Vibration must not undo the M16 nut on a wheel axle, and this small piece locks it. The nut's top has a round recess, 18 mm across and 3.5 mm deep, with one 4 mm round notch centred 9.5 mm from the axis. The axle's end stands 0.5 mm above the recess floor and has an M6 thread for a screw with a 12 mm washer, set with threadlocker. The nut may stop at any angle once tight. Needed: 200 a year, for outdoor use.

Since the nut can stop at any angle, the lock can't key to the axle. A round disc drops into the recess at whatever angle the notch has, and the M6 screw clamps it to the axle's end. The hold against turning is therefore the friction under that screw, which suits a nut that is already tight. A nut that works loose would drag disc and screw round in the direction that undoes the screw too, so the threadlocker on the screw is part of the lock and must be renewed whenever the screw has been out.

The disc is 17.5 mm across and its lug has a 1.75 mm radius, so both have 0.25 mm of play in the nut. The screw hole is 6.6 mm. At 2.5 mm thick, the disc rests on the axle's end and stays 0.5 mm below the nut's top. The outline is flat, so it is laser-cut from S235, then tumbled and blackened.

The part in CadQuery (millimetres):

```python
"""Lock washer. Its lug lies in the nut's notch; the end screw clamps it to the axle."""

import cadquery as cq

NUT_RECESS_D = 18
NUT_NOTCH_D, NUT_NOTCH_R = 4, 9.5
LOCK_T, LOCK_HOLE, LOCK_PLAY = 2.5, 6.6, 0.25

washer = (
    cq.Workplane("XY")
    .circle(NUT_RECESS_D / 2 - LOCK_PLAY)
    .extrude(LOCK_T)
    .union(
        cq.Workplane("XY", origin=(NUT_NOTCH_R, 0, 0))
        .circle(NUT_NOTCH_D / 2 - LOCK_PLAY)
        .extrude(LOCK_T)
    )
    .cut(cq.Workplane("XY").circle(LOCK_HOLE / 2).extrude(LOCK_T))
)

result = washer
```
